Three motor wires lie side by side on top of each arm of a quadcopter, in reach of branches and of a broken propeller. Please design their protection.

- Each wire is 1.7 mm thick; they lie at 1.8 mm pitch, 5.3 mm over all three.
- The arm's flat top is 11.9 mm wide between its chamfers. The wires' middle line runs 5.2 mm from one edge of that flat and 6.7 mm from the other.
- Measured along the arm from the craft's centre, the wires lie flat from 48 to 92 mm. Beyond that they rise to the motor.
- The propeller sweeps 18 mm above the arm.

There is no steady load, only knocks. It has to come off when an arm is replaced, with the wires still soldered at both ends. Four per craft make 12,000 a year, so it should cost very little.

The wires stay soldered, so the cover must drop over them from above: an open channel, not a tube. Its section is the same from end to end, so I saw it from a polycarbonate profile. Each piece then costs one cut, and polycarbonate takes knocks without splintering.

The piece is 44.5 mm long, the flat part of the run. Inside it is 7 mm wide at the foot and 2.7 mm high, which holds the 5.3 mm row of wires with room for them to wander. The walls and roof are about 0.9 mm.

Outside it is 8.8 mm wide at the foot, so it stays on the arm's flat: 0.8 mm remains on the near side. The upper half slopes in to 7 mm, which gives branches less of an edge to catch. At 3.6 mm high it stays far below the propeller.

The cover has no clip or screw, and its two feet are only 0.9 mm wide, too little to trust to glue: a knock could throw it off, right below the propeller. I therefore hold it down with adhesive cloth tape, 10 mm wide: one turn round cover and arm near each end, lapped 10 mm on the arm's underside. The tape costs next to nothing and peels off when the arm is replaced.

The model, in FreeCAD:

```python
"""Wire cover. It stands on the arm's top at z = 0, with the wires' middle line at y = 0; x = 0 is its inner end, 48 mm from the craft's centre. A turn of tape round cover and arm near each end holds it down."""

import FreeCAD as App
import Part
from FreeCAD import Vector

COVER_FROM = 48
COVER_TO = 92.5
COVER_H = 3.6
COVER_FOOT = 8.8
COVER_TOP = 7
COVER_WALL = 0.9


def cover_section():
    foot, top = COVER_FOOT / 2, COVER_TOP / 2
    half = [(foot - COVER_WALL, 0), (foot, 0), (foot, COVER_H / 2), (top, COVER_H)]
    inside = [(top - COVER_WALL / 2, COVER_H - COVER_WALL), (foot - COVER_WALL, COVER_H / 2 - COVER_WALL / 4)]
    return [*half, *((-y, z) for y, z in reversed(half)), *((-y, z) for y, z in reversed(inside)), *inside]


points = [Vector(0, y, z) for y, z in cover_section()]
section = Part.Face(Part.makePolygon(points + points[:1]))
cover = section.extrude(Vector(COVER_TO - COVER_FROM, 0, 0))

result = cover
Part.show(result)
```
